Design the handle of a pin cutter that lets the workshop reset the edges after sharpening.

Datum: the tail bolt; x runs along the grip, y toward the other handle. A jaw tail, 9.6 mm thick and rounded at 8 mm, turns on this bolt, from 10° to 63° outward of −x. The bolt's shoulder is 10.96 mm by 19.26 mm long and needs 0.06 mm of side play. When open, the other handle's tail bolt comes to 16 mm away.

An M10 × 1 stud starts at the handles' centre bolt, at (4.1, 26.2), and runs 58.5 mm at −51° to x. The handle is clamped between two nuts on it, 16 mm across flats and 5 mm thick. The inner nut's clamping face is 17 mm from the centre bolt, and 7 mm of adjustment must remain beyond the outer nut.

A 6 mm stop rod lands at (75.3, 14.1) with 2.2 kN, 11° off square to x and leaning toward the grip. Over the full adjustment its tip wanders about 6 mm toward the datum. A wet-gloved hand 95 mm broad pushes with 400 N. End within 490 mm. Steamed; 2,000 a year.

The nuts decide the head. I give it a boss with two flat seats square to the stud, 17 and 45.5 mm from the centre bolt. With the outer nut on, 7 mm of thread is left for adjustment. The hole is 10.2 mm, close on the thread, so that the nuts bear on as much metal as possible. A 2.5 mm radius in the seats' corners suits the cutter.

The blank is a forging in 420 stainless, milled, drilled and hardened to 42 HRC. The head is 19.2 mm thick to suit the bolt. Its 9.7 mm fork takes the jaw tail, and the floor leans 20° to spare the inner seat.

For the stop rod I mill a flat into the inner edge, square to the thrust so that the tip can't skid. It is 8 mm wide and 14 mm long, to cover the tip's wandering.

The shaft is 19 mm round and ends 444 mm from the tail bolt, with 110 mm of knurled grip at 19.5 mm.

CAD program (CadQuery, mm):

```python
"""Adjuster handle. Its boss is squeezed between the two nuts of the eye bolt."""

from math import acos, asin, atan2, cos, degrees, hypot, pi, sin
import cadquery as cq

TAIL_R, EYE_R = 8, 8.5  # the eyes round a tail bolt and round the centre bolt
JAW_T, STRAP_T = 9.6, 4.8  # ground from 10 and 5 plate
BORE = 11
SIDE_PLAY, FORK_PLAY = 0.06, 0.1  # along a bolt's shoulder and in a fork: the edges stay within 0.1 of each other
ROOT_R = 0.5  # fillet under a head, cleared by a countersink
BOLT_END = 13
MOUTH_D = BORE + 2 * ROOT_R
HEAD_T, FORK_W = JAW_T + 2 * STRAP_T, JAW_T + FORK_PLAY
SHOULDER_L = HEAD_T + SIDE_PLAY
PIVOT_Y = 20
TAIL = (83, 3.5)
SHAFT_Y, SHAFT_D, HANDLE_L = 4.5, 19, 444
GRIP_D, GRIP_L, GRIP_CHAMFER = 19.5, 110, 1  # the diamond knurl is rolled on but drawn smooth
NECK_X, NECK_R = 118, 120
INNER_TAPER, SWEEP_R = 2, 20  # the edge that faces the other handle, and the hollow that ends it
FORK_FLOOR = 10
CENTRE = (5, 23)
ROD_FROM_NECK = 43.5
ROD_FOOT, ROD_BEND, ROD_R, ROD_TIP = 10, 20, 60, 12.5
ROD_THRUST = 10  # the lean of the line from its foot to its tip; the tip is ground square to it
LANDING_D = 8  # a flat on this handle, square to that line too, so that the rod is a strut and can't skid
LANDING_RUN = (1, -5)  # it runs as far as the adjuster moves the rod's tip along the handle
ADJUST_ANGLE, ADJUSTER_SWEEP, HORN_HOLLOW = 51, 80, (-2, -48.5, -40)
INNER_SEAT, OUTER_SEAT, NOTCH_TOP = 17, 45.5, 54
SEAT_FRONT, SEAT_BACK, THROAT = -10, 13, -8.5
SEAT_R = 2.5  # a cutter's radius stays in the corner of each seat
ADJUSTER_FORK_LEAN = 20  # the fork's floor spares the inner seat
BOSS_HOLE, BOSS_MOUTH = 10.2, 10.6  # close on the thread, so that each nut bears with its whole face
JAW_ANGLE, HANDLE_ANGLE = 0.7, 15.6
MID = SHOULDER_L / 2 + BOLT_END


def at(*point):
    """A shift to a point."""
    return cq.Location(cq.Vector(*point))


def turn(angle, axis=(0, 0, 1)):
    """A turn about an axis through the origin."""
    return cq.Location(cq.Vector(0, 0, 0), cq.Vector(*axis), angle)


def position(location):
    return cq.Vector(*location.toTuple()[0])


FLIP = turn(180, (1, 0, 0))
FAR_JAW = at(0, PIVOT_Y, MID) * turn(-JAW_ANGLE)
NEAR_JAW = at(0, -PIVOT_Y, MID) * turn(JAW_ANGLE) * FLIP
PLAIN = at(position(NEAR_JAW * at(*TAIL))) * turn(-HANDLE_ANGLE)
ADJUSTER = at(position(FAR_JAW * at(*TAIL))) * turn(HANDLE_ANGLE) * FLIP
HINGE = position(PLAIN * at(*CENTRE))
NECK = [(NECK_X, SHAFT_Y - HEAD_T / 2, 0), (NECK_X, SHAFT_Y + HEAD_T / 2, 0)]
INNER_EDGE = at(*NECK[1]) * turn(-INNER_TAPER)
ROD_SEAT = INNER_EDGE * at(-ROD_FROM_NECK, 0)
STUD_AXIS = at(position(ADJUSTER.inverse * at(HINGE))) * turn(-ADJUST_ANGLE)
INNER_NUT = at(INNER_SEAT, 0) * turn(-90, (0, 1, 0))
OUTER_NUT = at(OUTER_SEAT, 0) * turn(90, (0, 1, 0))
ROD = PLAIN * ROD_SEAT


def fold(tails_apart):
    """The angle at the centre bolt between the two halves of the toggle."""
    a, b = (HINGE - position(PLAIN)).Length, (HINGE - position(ADJUSTER)).Length
    return degrees(acos((a * a + b * b - tails_apart**2) / (2 * a * b)))


AS_DRAWN = fold((position(ADJUSTER) - position(PLAIN)).Length)
SHUT = round(AS_DRAWN - fold(2 * (PIVOT_Y + TAIL[1])), 1)
ROD_END = (
    at(-ROD_R, ROD_FOOT) * turn(ROD_BEND) * at(ROD_R, ROD_TIP)
    * turn(ROD_THRUST - ROD_BEND) * turn(-90, (1, 0, 0))
)
LANDING = ADJUSTER.inverse * at(HINGE) * turn(-SHUT) * at(HINGE * -1) * ROD * ROD_END * FLIP


def on(datum, x, y, r=0):
    """A corner or circle that is dimensioned from a datum."""
    point = position(datum * at(x, y))
    return point.x, point.y, r


def outline(corners):
    """The wire of a string drawn anticlockwise round circles (x, y, r): r > 0 is a round, r < 0 a hollow, 0 a corner."""
    runs = []
    for (x0, y0, r0), (x1, y1, r1) in zip(corners, corners[1:] + corners[:1]):
        dx, dy = x1 - x0, y1 - y0
        out = atan2(dy, dx) - pi / 2 - asin((r1 - r0) / hypot(dx, dy))
        runs.append((
            (x0 + r0 * cos(out), y0 + r0 * sin(out)),
            (x1 + r1 * cos(out), y1 + r1 * sin(out)),
        ))
    sketch = cq.Workplane("XY").moveTo(*runs[0][0])
    for (_, end), (onward, _) in zip(runs, runs[1:] + runs[:1]):
        sketch = sketch.lineTo(*end)
        if hypot(onward[0] - end[0], onward[1] - end[1]) > 1e-6:
            sketch = sketch.tangentArcPoint(onward, relative=False)
    return sketch.close()


ADJUSTER_CORNERS = [
    *NECK, on(INNER_EDGE, -ADJUSTER_SWEEP, SWEEP_R, -SWEEP_R),
    on(STUD_AXIS, INNER_SEAT, SEAT_BACK), on(STUD_AXIS, INNER_SEAT - SEAT_R, THROAT, -SEAT_R),
    (0, 0, TAIL_R), HORN_HOLLOW, on(STUD_AXIS, OUTER_SEAT, SEAT_FRONT),
    on(STUD_AXIS, OUTER_SEAT + SEAT_R, SEAT_BACK - SEAT_R, -SEAT_R), on(STUD_AXIS, NOTCH_TOP, SEAT_BACK)]


def neck_blend():
    """The ring that rounds the corners of a flat head down to the shaft."""
    return (
        cq.Workplane("XY", origin=(0, SHAFT_Y, 0))
        .moveTo(NECK_X, SHAFT_D / 2 + NECK_R)
        .circle(NECK_R)
        .revolve(360, (0, 0, 0), (1, 0, 0))
    )


def shaft(*grip):
    """The round part of a handle; grip: (x, radius) from the plain shaft to the end."""
    return (
        cq.Workplane("XY", origin=(0, SHAFT_Y, 0))
        .polyline([(NECK_X, 0), (grip[-1][0], 0), *grip[::-1], (NECK_X, SHAFT_D / 2)])
        .close()
        .revolve(360, (0, 0, 0), (1, 0, 0))
    )


def countersunk(body, seat, bore, mouth, depth):
    """Drill a countersunk hole down from a seat."""
    return (
        body.copyWorkplane(cq.Workplane(cq.Plane(seat)))
        .pushPoints([(0, 0)])
        .cskHole(bore, mouth, 90, depth)
    )


start, r, step = HANDLE_L - GRIP_L, GRIP_D / 2, (GRIP_D - SHAFT_D) / 2
adjuster = (
    outline(ADJUSTER_CORNERS)
    .extrude(HEAD_T / 2, both=True)
    .cut(neck_blend())
    .union(shaft((start - step, SHAFT_D / 2), (start, r), (HANDLE_L - GRIP_CHAMFER, r), (HANDLE_L, r - GRIP_CHAMFER)))
)

for side in (at(0, 0, 0), FLIP):
    adjuster = countersunk(adjuster, side * at(0, 0, HEAD_T / 2), BORE, MOUTH_D, HEAD_T)

fork = (
    cq.Workplane("XY")
    .box(4 * EYE_R, 10 * EYE_R, FORK_W)
    .translate((FORK_FLOOR - 2 * EYE_R, 0, 0))
    .rotate((0, 0, 0), (0, 0, 1), ADJUSTER_FORK_LEAN)
)
adjuster = adjuster.cut(fork)

for nut in (INNER_NUT, OUTER_NUT):
    adjuster = countersunk(adjuster, STUD_AXIS * nut, BOSS_HOLE, BOSS_MOUTH, OUTER_SEAT - INNER_SEAT)

landing = (
    cq.Workplane(cq.Plane(LANDING))
    .center(sum(LANDING_RUN) / 2, 0)
    .slot2D(max(LANDING_RUN) - min(LANDING_RUN) + LANDING_D, LANDING_D)
    .extrude(LANDING_D)
)
adjuster = adjuster.cut(landing)

result = adjuster
```
